- Needed: 100,000 a year, for a toy quadcopter in which every gram counts.
- Job: carry the electronics and tip lights, held between the rims of two plastic shells with 0.1 play. The battery's foam pad, 12 wide and 12.5 long, centred at (0, 1.25), presses on the bare underside and holds the board up against the upper rim.
- Datum: craft centre, front +y; mm.
- Shell outline: an X with a body 16 wide, reaching 9.5 forward and 8 back, and pods of 3.15 radius at (±11, ±11).
- A 4 mm motor can passes through each pod centre. Its two 0.4 leads rise 2.35 inward of the axis, 0.7 apart, to be soldered on top.
- A light, 1.6 wide, hangs 2.7 outboard of each motor axis. A latch limits the board there to 3.45 from the axis.
- Shell pegs, 1.05 diameter: (−7.54, 6.33), (−6.33, −7.54), (7.54, −6.33).
- Cell leads, 0.7 diameter: (±4, −6). Charge-socket legs, 0.4 diameter: (0.665, 6.9) and (1.935, 6.9).
- A worn motor must come out upward.

The lights sit beyond the motors, so the board fills the whole X and carries them without extra wires. It is FR4, routed to shape, and 0.8 mm thick. At about 380 mm² it weighs 380 × 0.8 × 0.00185 = 0.56 g; a 1.6 mm board would weigh twice that.

Each motor hole is 4.3 mm, giving 0.15 mm all round, so a can slides out upward. A ring 1 mm wide remains round it. On the inner side the hole runs into a keyhole 1.3 mm wide, which passes both leads, 1.1 mm over their outsides. On the outer side a tip 2.6 mm wide reaches 3.35 mm from the axis, 0.1 mm short of the latch, and carries the light. R0.5 fillets blend the ring into arm and tip.

Three 1.1 mm holes fit the pegs, and their uneven pattern allows one orientation. The cell leads get 1.0 mm holes and the socket legs 0.65 mm.

The model, in build123d:

```python
"""Flight board."""

import functools
import math
from build123d import *

SHAFT_SQUARE = 22
ARM = SHAFT_SQUARE / math.sqrt(2)
CORNERS = {"front right": 45, "front left": 135, "rear left": 225, "rear right": 315}
PLAY = 0.15  # all round the motor in the board
WAIST = 8
NOSE = 9.5
WAIST_FLAT, WAIST_BLEND = 4.4, 6
ARM_END = ARM - 2.2
ARM_HALF = 1.7
POD_R = 3.15
BOARD_Z, BOARD_T = 10.1, 0.8
DECK_Z = BOARD_Z + BOARD_T
MOTOR_D = 4
BAY_Y = (NOSE - WAIST) / 2
PEG_D = 1.05
PEG_AT = (-5.75, 0.85)
PEG_PLAY = 0.05
PEG_CORNERS = ("front left", "rear left", "rear right")  # three pegs, so that the board goes on one way only
SKIRT_ROWS = [
    (DECK_Z, ARM_END, ARM_HALF, (NOSE, WAIST, WAIST, WAIST), WAIST_FLAT, WAIST_BLEND),
    (12.0, ARM_END, 1.52, (8.9, 7.7, 7.7, 7.7), 4.2, WAIST_BLEND),
    (12.7, ARM_END, 1.25, (7.85, 7.25, 7.25, 7.25), 3.85, WAIST_BLEND),
    (13.1, ARM_END, 0.65, (6.8, 6.6, 6.6, 6.6), 3.45, WAIST_BLEND),
]
BOARD_TIP, BOARD_TIP_W, BOARD_BLEND = 3.35, 2.6, 0.5
BOARD_HOLE = MOTOR_D + 2 * PLAY
KEYHOLE_END, KEYHOLE_W, KEYHOLE_CORNER = 3.35, 1.3, 0.5  # a motor's leads come up beside its can
CELL_PAD_HALF, CELL_PAD_HOLE = 4, 1
SOCKET_AT = (1.3, 8)
SOCKET_PITCH = 1.27
SOCKET_LEG_Y = -1.1
SOCKET_HOLE = 0.65
CELL_L = 14.5
HEAD_L = 1
CELL_LEAD_Y = BAY_Y - (CELL_L - HEAD_L) / 2


def pod_place(corner, z=0):
    """A pod's frame: its origin on the motor's axis, +x outward along the arm."""
    return Rot(0, 0, CORNERS[corner]) * Pos(ARM, 0, z)


POD_PLACES = [pod_place(corner) for corner in CORNERS]


def star(z, end, half, waist, flat, blend):
    """The X outline at height z: four tapering arms between four hollow sides."""
    waists = waist if isinstance(waist, tuple) else (waist,) * 4
    points, hollows = [], []
    for angle, side in zip(CORNERS.values(), waists):
        hollows += [Vector(side, way * flat).rotate(Axis.Z, angle + 45) for way in (-1, 1)]
        points += [Vector(end, way * half).rotate(Axis.Z, angle) for way in (-1, 1)] + hollows[-2:]
    with BuildSketch(Plane.XY.offset(z)) as outline:
        Polygon(*points, align=None)
        fillet([v for v in outline.vertices() if any((Vector(v) - h).length < 1e-4 for h in hollows)], blend)
    return outline.sketch


def plan():
    return star(0, *SKIRT_ROWS[0][1:])


def pod_point(corner, out, across, z=0):
    return tuple((pod_place(corner) * Pos(out, across, z)).position)


CELL_PADS = [(way * CELL_PAD_HALF, CELL_LEAD_Y) for way in (-1, 1)]
PEG_HOLES = [pod_point(corner, *PEG_AT)[:2] for corner in PEG_CORNERS]
SOCKET_PADS = [(SOCKET_AT[0] + way * SOCKET_PITCH / 2, SOCKET_AT[1] + SOCKET_LEG_Y) for way in (1, -1)]


@functools.cache
def board_outline():
    """The X, with a ring round each motor, a keyhole for its leads and a tip that carries the light."""
    with BuildSketch() as outline:
        add(plan())
        with Locations(*POD_PLACES):
            Circle(POD_R)
            Rectangle(BOARD_TIP, BOARD_TIP_W, align=(Align.MIN, Align.CENTER))
        on_ring = lambda v: any(abs((Vector(v) - place.position).length - POD_R) < 1e-4 for place in POD_PLACES)
        fillet(outline.vertices().filter_by(on_ring), BOARD_BLEND)
        with Locations(*POD_PLACES):
            Circle(BOARD_HOLE / 2, mode=Mode.SUBTRACT)
            RectangleRounded(KEYHOLE_END, KEYHOLE_W, KEYHOLE_CORNER, align=(Align.MAX, Align.CENTER), mode=Mode.SUBTRACT)
    return outline.sketch


with BuildPart() as part:
    extrude(board_outline(), BOARD_T)
    for spots, hole in ((PEG_HOLES, PEG_D + PEG_PLAY), (CELL_PADS, CELL_PAD_HOLE), (SOCKET_PADS, SOCKET_HOLE)):
        with Locations(*spots):
            Hole(hole / 2)

result = part.part
```
